Close the top of a beach robot's control box, and keep salt and sand out for years. Sixty a year.

Datum: the middle of the box. Its aluminium flange is 848 × 474 mm outside, with 20 mm corners, around an opening of 794 × 420 mm. Eighteen M4 threads lie in it: at x = ±70, ±210 and ±350 with y = ±227, and at x = ±414 with y = 0 and ±150. A 3 mm foam gasket covers the flange. Spacers at the screws stop the cover at 2 mm, where the foam pushes back with about 0.05 N/mm².

A roof stiffener passes 11 mm above the cover's underside, so screw heads count too. Technicians open it with hand tools. The air inside reaches about 60 °C.

Only 11 mm of height is free, which rules out a domed or deep-rimmed cover. The lid is therefore a flat plate, laser cut to the flange's outline, with eighteen 4.5 mm holes. With low button-head screws it stands under 5 mm high and leaves about 6 mm below the stiffener.

Aluminium 5052-H32 matches the flange, so the two grow together in the heat and don't corrode each other.

A flat lid can bow between its screws and open the seal, and that sets the thickness. Over the 27 mm wide gasket the foam pushes with 1.35 N/mm. Across the longest gap, 150 mm, a 2.5 mm plate bows by about 0.7 mm at most. That is less than the 1 mm of squeeze, so the foam stays in contact. A 1.5 mm plate would bow more than four times as far and leak.

The part in CadQuery (millimetres):

```python
"""Lid. The middle of the box is at x = 0, y = 621 here; z = 0 is the lid's underside."""

import cadquery as cq

SIDES = (-1, 1)
CLEAR = {3: 3.4, 4: 4.5, 5: 5.5, 6: 6.6, 8: 9, 10: 11, 12: 13.5}  # ISO 273
SKIN = 2.5
BOX_HALF = 400
BOX_Y = (408, 834)
BOX_LIP = 24


BOX_MID = sum(BOX_Y) / 2
LID_SCREWS = [(x, BOX_MID + s * ((BOX_Y[1] - BOX_Y[0]) / 2 + 14)) for x in range(-350, 351, 140) for s in SIDES] + [(s * (BOX_HALF + 14), BOX_MID + y) for y in (-150, 0, 150) for s in SIDES]


def make_lid():
    return (
        cq.Workplane("XY")
        .center(0, BOX_MID)
        .rect(2 * (BOX_HALF + BOX_LIP), BOX_Y[1] - BOX_Y[0] + 2 * BOX_LIP)
        .extrude(SKIN)
        .edges("|Z")
        .fillet(20)
        .faces(">Z")
        .workplane(origin=(0, 0, SKIN))
        .pushPoints(LID_SCREWS)
        .hole(CLEAR[4])
    )


result = make_lid()
```
